- Holds a robot's aerial mast upright on its rear deck, and lets it be lifted out for transport.
- The mast is a plain aluminium bar, 16 mm across. Its foot must stand 80 mm above the deck, and the aerial's top is then 610 mm above it.
- The deck is 8 mm aluminium 6061. The mast's axis is 12 mm from the deck's rear edge, and 24 mm from the face of a guard plate on its right.
- Side load: 50 N at the aerial's top, from a branch or a snagged line.
- Rain and hosing.
- 30 a year.

Under a 50 N push at 610 mm the foot sees 30 N m, and there is little deck to spread it on. A turned post of 6061-T6, welded to the deck of the same alloy, needs no flange or screws.

- The diameter is 24 mm: it just reaches the deck's rear edge and leaves 12 mm to the guard. Solid at the foot, it is stressed to about 22 MPa, low enough for metal softened by welding.
- It is 130 mm high. The lower 80 mm is solid and sets the mast's height; the upper 50 mm is bored 16.2 mm, so the mast is held over three times its diameter and still slides out by hand.
- The wall round the bore is 3.9 mm, at about 25 MPa.
- One M4 set screw, 15 mm below the top, faces the rear, where a key has free access.
- Both ends are chamfered 1 mm.
- A 4 mm hole through the rear wall drains the bore. Without it, rain that gets past the mast stays in; with the mast out, water can stand 50 mm deep, and frost or corrosion can then jam the mast. The hole is centred 81.5 mm above the deck, so that its lower edge cuts 0.5 mm into the bore's floor and the bore still empties if it is drilled a little high. Even at three times the 25 MPa there, the hole's edge stays far below the 240 MPa at which 6061-T6 yields.

CAD program (CadQuery, mm):

```python
"""Mast socket."""

import cadquery as cq

MAST_D = 16
MAST_SOCKET_H = 130

socket = (
    cq.Workplane("XY")
    .circle(24 / 2)
    .extrude(MAST_SOCKET_H)
    .faces("<Z or >Z")
    .edges()
    .chamfer(1)
    .faces(">Z")
    .workplane()
    .hole(MAST_D + 0.2, 50)
)

holes = (
    cq.Workplane("XZ", origin=(0, -12, 0))
    .pushPoints([
        (0, MAST_SOCKET_H - 15),
        (0, MAST_SOCKET_H - 48.5),  # drain, cut 0.5 into the bore's floor
    ])
    .circle(4 / 2)
    .extrude(-6)
)

result = socket.cut(holes)
```
